A robot arm of 435 kg is lowered by hoist onto its deck and must return to the same place after every lift. Two of its six M16 holding screws, 405 mm apart, are to have something round them that guides the base home. We need 600 a year.

From the deck's upper surface: the 5 mm top sheet has a 22 H7 hole round each of the two screws, down to the thick plate below, which has the M16 thread. The base has a matching 22 H7 bore, 10 mm deep, in its sole. The screw runs through both. The six clamped screws carry the working loads. The guides only see the side push of the arm as it comes down. The base must sit flat on the deck.

The space round the screw is a ring, so the guide is a plain sleeve, turned from C45 bar and blackened. C45 stands up to knocks from a heavy casting better than mild steel.

The outside is 21.96 mm, 0.04 mm under the bores: close enough to place the arm, loose enough to drop in by hand. Both ends have a 0.5 mm chamfer, so the base finds its way on.

Length matters most. The two bores together are 15 mm deep, and a longer sleeve would hold the base off the deck. At 14.8 mm it leaves a gap of 0.2 mm. The 17 mm bore clears the M16 screw by 0.5 mm all round, so the sleeve does the guiding and not the thread. That leaves a wall of about 2.5 mm.

The model, in OpenSCAD:

```openscad
// Guide sleeve. z = 0 is its lower end, which stands on the thick plate, 5 mm below the deck's upper surface.

$fn = 96;

SLIP = 0.04;
TOP_T = 5;
SLEEVE_D = 22;
BORE_D = 17;
LENGTH = TOP_T + 9.8;
c = 0.5;  // lead-ins

module turned(outside, inside, length) {
    shaft = outside / 2;
    bore = inside / 2;
    rotate_extrude()
        polygon([
            [shaft - c, 0],
            [shaft, c],
            [shaft, length - c],
            [shaft - c, length],
            [bore + c, length],
            [bore, length - c],
            [bore, c],
            [bore + c, 0]
        ]);
}

turned(SLEEVE_D - SLIP, BORE_D, LENGTH);
```
